A magnetic door gasket has to push into the door by hand and come out again for cleaning. Its dart has a 3.6 mm stem and barbs 6.4 mm wide that start 1.6 mm below the door's inner face; its tip lies 4.5 mm deep. The door's plastic inner panel offers a groove 13 mm wide at the face and 7.5 mm deep, whose sides close in by 5° each and whose floor edges are rounded by 2 mm. What is needed is the piece that sits in this groove and holds the dart along the top and bottom of a door, where the groove runs straight for 514 mm. Six go into each refrigerator, 18,000 a year, at about 3 °C and often wet.

One section over a straight length means an extrusion, sawn to 514 mm. PVC suits it: it doesn't mind water, and its lips stay stiff while the dart's soft TPE barbs fold to pass them.

The outside follows the groove, 12.8 mm wide at the face and tapering to 11.8 mm, with about 0.1 mm of room each side for glue. The floor's corners are cut off by 2 mm to clear the groove's rounding.

The mouth is 4 mm wide, so the 3.6 mm stem passes and each barb catches 1.2 mm behind a lip. The lips are 1.5 mm thick, just under the 1.6 mm at which the barbs begin. Behind them the chamber is 8 mm wide and ends 5.5 mm deep, 1 mm beyond the dart's tip.

CAD program (CadQuery, mm):

```python
"""Gasket rail."""

import cadquery as cq

GROOVE_W = 13
GROOVE_D = 7.5
GROOVE_R = 12
MOUTH = 4
MOUTH_T = 1.5
GASKET = (538, 636)


def both_halves(half):
    return half + [(-y, z) for y, z in reversed(half)]


RETAINER = both_halves([(GROOVE_W / 2 - 2.6, GROOVE_D), (GROOVE_W / 2 - 0.6, GROOVE_D - 2), (GROOVE_W / 2 - 0.1, 0),
                        (MOUTH / 2, 0), (MOUTH / 2, MOUTH_T), (MOUTH, MOUTH_T), (MOUTH, GROOVE_D - 2)])
RETAINER_L = [length - 2 * GROOVE_R for length in GASKET]


def make_strip(section, length):
    """An extruded profile: a retainer, whose lips hold the barbs of the gasket's dart."""
    return cq.Workplane("YZ").polyline(section).close().extrude(length / 2, both=True)


gasket_rail = make_strip(RETAINER, RETAINER_L[0])

result = gasket_rail
```
